The thin steel cup of a strain wave gear is screwed to a robot joint's output hub through its bottom. The screws must press on that bottom evenly. Design what goes under their heads. All sizes are about the joint's axis.

- The cup's bottom is a flat boss, Ø32 outside, Ø16 inside, 3.5 thick.
- Eight M3 socket screws stand on a 24 mm circle, heads Ø5.5 and 3 high, up to 4 kN each.
- A Ø12 tube that turns with the cup passes through the middle and must not be touched.
- Behind the boss, 15 mm are free for this part and the heads.
- It is bathed in grease. A loose piece would wreck the gear.
- 4,500 a year.

Under one M3 head the ring of contact is only about 15 mm², so 4 kN presses with 270 MPa on the cup's bottom. I spread that with a plate of 1.5 mm under the heads. Over the whole boss the eight screws come to 32 kN on some 530 mm², or 60 MPa on average. So thin a plate spreads each head's force only at 30 to 45°, to a ring of Ø7.2 to 8.5, so round each screw it is 85 to 125 MPa, with little in between. That is less than half of what the bare heads give, but not yet even, as the brief asks. The plate must become 3 mm thick, with screws 2 mm longer: each force then spreads to Ø9 or more, over the boss's full width and almost to the next screw, at 60 to 80 MPa. Plate and heads then take 6 of the 15 mm.

Eight separate washers would be cheap, but they are hard to place at the bottom of a deep cup, and one dropped into the gear would ruin it. A single ring goes in once, and every screw holds it.

It is Ø32, the same as the boss, so it bears right to the edge. The 12.8 bore leaves 0.4 mm round the tube. Eight holes of 3.4 mm match the screws. It is flat, so it is cut by laser from stainless sheet and tumbled, which takes off the burrs that would otherwise sit under the heads or come loose in the grease.

CAD program (build123d, mm):

```python
"""Large cup washer."""

from math import cos, radians, sin
from types import SimpleNamespace
from build123d import *

BOARD = 1.6
PLATE_STANDOFF = 9
LONG_STANDOFF = 14
BRAKE_EAR = 2
DRIVE_SPACER = 3
HEAT_PLATE = 3
HEAT_POST = (8, 27)
READ_HEIGHT = 1.3
DISC_THICK = 2
MOTOR_LIP = 1
OUTPUT_COLLAR = (4, 3.5)
ROTOR_SHIM = 0.3  # chosen in steps of 0.02, for 0.02 to 0.04 of end float


def module(**sizes):
    j = SimpleNamespace(**sizes)
    j.front = j.floor + j.bearing[2]  # the output bearing's front face
    j.brim = j.front + 1.5  # where the retainer seats on the gear housing
    j.hub_top = j.lid + 0.5
    j.boss = j.hub_top - 1.5  # where the sensor seats on the hub
    j.face = j.hub_top + 0.5 + j.sensor[3]  # where the next link seats on the sensor
    j.cup_face = j.floor - j.clamp_web
    j.nose = j.cup_face - 1  # rear face of the hub and of the bearing clamp
    j.ring_face = j.cup_face - j.cup_length
    j.ring_back = j.ring_face - j.ring[1]
    j.ledge = j.ring_face + j.ring[1]  # front of the ledge that takes the rigid ring's screws
    j.parting = j.ring_face - j.ring_pilot  # where the motor housing seats on the gear housing
    j.seal_floor = j.ring_back - 1 - j.shaft_seal[2]
    j.front_ball = j.seal_floor - 1 - j.ball[2]  # rear face of the front ball bearing
    j.stack = j.front_ball - 2.5 + j.nest[0]  # nest: how much further the front and the rear ball bearing reach in under the windings
    j.channel = j.stack + j.winding + 1
    j.rear = j.stack - j.motor[1] - j.winding - 1  # front face of the rear flange
    j.rear_boss = j.rear + j.nest[1]
    j.tail = j.rear_boss - j.ball[2] - 1.5
    j.rear_ball = j.rear_boss - j.ball[2] + ROTOR_SHIM  # rear face of the rear ball bearing
    j.encoder = j.tail - BRAKE_EAR - LONG_STANDOFF
    j.motor_track, j.output_track = j.encoder + READ_HEIGHT, j.encoder - BOARD - READ_HEIGHT  # the faces of the two encoder rings
    j.shaft_tail, j.tube_tail = j.motor_track + MOTOR_LIP, j.output_track - DISC_THICK - OUTPUT_COLLAR[1]  # the ends that they stop on
    j.tube_head = j.boss - 1.5  # stops under a lip in the hub
    j.plate = j.tail - HEAT_POST[1] if j.posts else j.encoder - BOARD - PLATE_STANDOFF  # front face of the heat plate
    j.driver = j.plate - HEAT_PLATE - DRIVE_SPACER
    j.lead_r = (j.motor[0] + j.motor[2]) / 4
    j.notch_r = j.lead_r + 1.3  # the motor's leads pass just outside the brake
    return j


BIG = module(name="Large", bearing=(50, 80, 13), rollers=64.3, floor=4, lid=22, flange=98, pilot=81, case=80, bolt=(4, 30, 90, 8), lid_screw=(3, 10, 4),  # thread, length, circle, count
             lip_seal=(56, 64, 3.5), sensor=(80, 61, 39, 8), spoke=(10, 5), sensor_pilot=2, window=58, hub_screw=(4, 18, 30, 8), rim_screw=(3, 10, 70, 8),  # sensor: outside, rim bore, hub, thickness
             gear=20, pitch_d=50.8, ring=(70, 7.5), ring_pilot=4, ring_screw=(3, 16, 62, 12), cup_length=21.5, cup_boss=(32, 16, 3.5), cup_screw=(3, 12, 24, 8), clamp_web=2.5,
             clamp_pilot=4.5, clamp_screw=(2.5, 12, 44, 8), shim_bore=63, posts=True, nest=(2.5, 2), tie_screw=(2.5, 45, 75, 4), circlip=(17, 16.2, 2.3, 3.8),  # circlip: shaft, groove, back, lugs
             motor=(70, 10, 51, 40), winding=5, rim=2, ball=(20, 32, 7), ball_name="6804", ball_split=23.8, shaft_seal=(20, 28, 4), shaft_end=18, flats=16.6, tube=12, rear_screw=(2.5, 10, 75, 2), pilot_relief=0, brake_d=56,
             motor_nm=0.75, gear_nm=(64, 107), brake_nm=0.8, rated=56, peak=85, grams=dict(outer=157, inner=113, ring=105, cup=50, cam=75, stack=89, windings=103, rotor=72, brake=120, disc=18, shim=0.6))
CUP_WASHER = 1.5
CLEARANCE = {1.6: 1.8, 2.5: 2.9, 3: 3.4, 4: 4.5, 6: 6.6}


def circle_of(diameter, count, start=0.0):
    return [(diameter / 2 * cos(a), diameter / 2 * sin(a)) for a in (radians(start + 360 * k / count) for k in range(count))]


def pattern(screw, half_step=False):
    return circle_of(screw[2], screw[3], 180 / screw[3] if half_step else 0)


j = BIG

with BuildPart() as washer:
    with BuildSketch():
        Circle(j.cup_boss[0] / 2)
        Circle(j.tube / 2 + 0.4, mode=Mode.SUBTRACT)
        with Locations(*pattern(j.cup_screw)):
            Circle(CLEARANCE[j.cup_screw[0]] / 2, mode=Mode.SUBTRACT)
    extrude(amount=CUP_WASHER)

result = washer.part
```
